- Covers the spot where eight leads leave a motor's housing and sends them out in one tube, forward and up at 45°. Datum: middle of its seat, x rearward, z up.
- Housing: flat seat; two M2.5 threads at y = ±13.8, each with a 4.8 mm counterbore, 1.1 mm deep.
- Lead window: 12 × 16 mm, centred at x = 2.5. Its rubber lip, 1.2 mm thick, must be pressed down to 1 mm.
- Clamp cap: meets the hood on a 45° plane through x = -9.6, z = 8.2, with two 2.2 mm tapping screws 18 mm apart.
- Tube: 6.4 mm. It is sealed by a rubber bush, 10.2 mm across, in a 118° cone.
- A cable tie, 7.8 mm across, sits on the tube inside and must stop there under a 30 N pull.
- Room: 20 mm high, 16 mm behind the datum.
- 20,000 a year.

I mould the hood in glass-filled V0 nylon, stiff enough to press on a gasket through two small screws. It is 29.6 × 36.2 mm and 14.4 mm high, with 1.8 mm walls and a domed top.

The sloped wall is 3 mm thick, so that the bush's seat still leaves 0.5 mm at the edge of the 6.8 mm exit. The tie bears there and can't follow the tube through. The gland hole and the cap's pilot holes stand at 45° to the way the mould opens. A slanted slide could form them, but at 20,000 a year I drill them in a jig, and the drill's 118° point leaves the bush's cone.

Columns carry the M2.5 screws in deep wells. Spigots of 4.5 mm beneath them enter the counterbores and place the hood before its screws go in. The bosses for the cap's screws run down to 1 mm above the seat, where they press the rubber lip.

The part in FreeCAD (millimetres):

```python
"""Hood."""

import math
import FreeCAD as App
import Part
from FreeCAD import Vector

CORE_DRAFT = 2.5
MOULD_DRAFT = 0.5
SMALL_CLEAR = 2.7
HOOD_L = 29.6
HOOD_W = 36.2
HOOD_H = 14.4
HOOD_R, HOOD_EDGE_R, HOOD_DRAFT = 1.6, 0.8, 1.5
DOME_ALONG, DOME_ACROSS = 30, 80
HOOD_WALL, SLOPE_WALL, ROOM_EDGE_R, WELL_EDGE_R = 1.8, 3, 0.35, 0.2
HOOD_SCREWS, HOOD_WELL = 27.6, 5.6
HOOD_SCREW_SEAT = 3.3
COLUMN_D = 8.4
SPIGOT_D = 4.5
SPIGOT_H = 0.8
SLOPE = 45
EXIT_X = -9.6
EXIT_Z = 8.2
CAP_SCREWS = 18
CAP_PILOT = 1.8
CAP_PILOT_DEEP = 7.6
CAP_BOSS_W = 4.4
BUSH_D = 10.2
BUSH_SEAT = 1.5
DRILL_POINT = 118
GROMMET_LIP = 1.2
GROMMET_SQUEEZE = 0.2
EXIT_D = 6.8
SEAM = App.Placement(Vector(EXIT_X, 0, EXIT_Z), App.Rotation(Vector(0, 1, 0), -SLOPE))


def lean(height, angle):
    return height * math.tan(math.radians(angle))


def rounded_rectangle(length, width, radius, z):
    """The outline of a rectangle with round corners, centred on the z axis."""
    x, y = length / 2 - radius, width / 2 - radius
    centres = [(x, y), (-x, y), (-x, -y), (x, -y)]
    arcs = [
        Part.makeCircle(radius, Vector(cx, cy, z), Vector(0, 0, 1), 90 * i, 90 * i + 90)
        for i, (cx, cy) in enumerate(centres)
    ]
    x, y = length / 2, width / 2
    r = radius
    lines = [
        Part.makeLine(Vector(x - r, y, z), Vector(-x + r, y, z)),
        Part.makeLine(Vector(-x, y - r, z), Vector(-x, -y + r, z)),
        Part.makeLine(Vector(-x + r, -y, z), Vector(x - r, -y, z)),
        Part.makeLine(Vector(x, -y + r, z), Vector(x, y - r, z)),
    ]
    return Part.Wire([edge for pair in zip(arcs, lines) for edge in pair])


def drafted(length, width, radius, start, end, angle):
    """A rounded rectangle drawn from one height to another, narrowing by the draft angle."""
    inset = lean(abs(end - start), angle)
    root = rounded_rectangle(length, width, radius, start)
    tip = rounded_rectangle(length - 2 * inset, width - 2 * inset, radius - inset, end)
    return Part.makeLoft([root, tip], True, True)


def pin(d, mouth, tip, draft=CORE_DRAFT, radius=0):
    """A core pin, or a peg: d across at its mouth, with a round edge at its tip if it has a radius."""
    height = abs(tip - mouth)
    body = Part.makeCone(d / 2, d / 2 - lean(height, draft), height, Vector(0, 0, mouth), Vector(0, 0, tip - mouth))
    if radius:
        body = body.makeFillet(radius, [e for e in body.Edges if abs(e.CenterOfMass.z - tip) < 0.01])
    return body


def at_screws(shape):
    """A copy of the shape at each of the hood's two screws."""
    return [shape.translated(Vector(0, side * HOOD_SCREWS / 2, 0)) for side in (-1, 1)]


def above_seam(offset=0):
    """The space above the seam, or above a plane parallel to it."""
    block = Part.makeBox(2 * HOOD_W, 2 * HOOD_W, HOOD_W, Vector(-HOOD_W, -HOOD_W, offset))
    return block.transformed(SEAM.toMatrix())


def hood_form(inset=0):
    """The hood and its cap as one body, or, with an inset, the room inside."""
    form = drafted(HOOD_L - 2 * inset, HOOD_W - 2 * inset, max(HOOD_R - inset, 0.8), 0, HOOD_H + 1, HOOD_DRAFT)
    axis_z = HOOD_H - DOME_ACROSS
    # the top curves both ways
    x = HOOD_L / 2 + 1
    bottom = -HOOD_H / 2
    radius = DOME_ALONG - inset
    side_z = HOOD_H - DOME_ALONG + math.sqrt(radius**2 - x**2)
    left, right = Vector(-x, 0, side_z), Vector(x, 0, side_z)
    arc = Part.Arc(left, Vector(0, 0, HOOD_H - inset), right).toShape()
    sides = Part.makePolygon([right, Vector(x, 0, bottom), Vector(-x, 0, bottom), left])
    section = Part.Face(Part.Wire([arc] + sides.Edges))
    axis = Vector(0, 0, axis_z), Vector(1, 0, 0)
    dome = section.rotated(axis[0], axis[1], -20).revolve(axis[0], axis[1], 40)
    form = form.common(dome)
    top = max(form.Faces, key=lambda f: f.CenterOfMass.z)
    return form.makeFillet(ROOM_EDGE_R if inset else HOOD_EDGE_R, top.Edges)


def drilled(d, deep):
    """A hole from z = 0 down, with the drill's point: its cone is the bush's seat."""
    end = Vector(0, 0, -deep)
    point = Part.makeCone(d / 2, 0, lean(d / 2, 90 - DRILL_POINT / 2), end, Vector(0, 0, -1))
    return Part.makeCylinder(d / 2, deep, end).fuse(point)


def hood_room():
    """The room under the hood, between the screw columns and the bosses for the cap's screws."""
    room = hood_form(HOOD_WALL).cut(above_seam(-SLOPE_WALL))
    for column in at_screws(pin(COLUMN_D + lean(2 * HOOD_H, MOULD_DRAFT), HOOD_H, 0, MOULD_DRAFT)):
        room = room.cut(column)
    boss = drafted(HOOD_L + 1, CAP_BOSS_W, 1, HOOD_H, GROMMET_LIP - GROMMET_SQUEEZE, MOULD_DRAFT)
    for side in (-1, 1):
        room = room.cut(boss.translated(Vector(-HOOD_L / 2, side * CAP_SCREWS / 2, 0)))
    return room


def screw_wells():
    well = pin(HOOD_WELL + lean(2 * (HOOD_H - HOOD_SCREW_SEAT), MOULD_DRAFT) - 0.1, HOOD_H, HOOD_SCREW_SEAT, MOULD_DRAFT, WELL_EDGE_R)
    hole = pin(SMALL_CLEAR + 0.1, HOOD_SCREW_SEAT, -SPIGOT_H, MOULD_DRAFT)
    return at_screws(well.fuse(hole))


def hood_moulding():
    hood = hood_form().cut(above_seam())
    hood = hood.cut(hood_room())
    for spigot in at_screws(pin(SPIGOT_D, 0, -SPIGOT_H)):
        hood = hood.fuse(spigot)
    hood = hood.removeSplitter()
    for well in screw_wells():
        hood = hood.cut(well)
    return hood


hood = hood_moulding()
# a slanted slide would mould the gland and the pilot holes; they are drilled in a jig
holes = [drilled(BUSH_D, BUSH_SEAT), drilled(EXIT_D, SLOPE_WALL)]
for side in (-1, 1):
    holes.append(drilled(CAP_PILOT, CAP_PILOT_DEEP).translated(Vector(0, side * CAP_SCREWS / 2, 0)))
for hole in holes:
    hood = hood.cut(hole.transformed(SEAM.toMatrix()))

result = hood.removeSplitter()
Part.show(result)
```
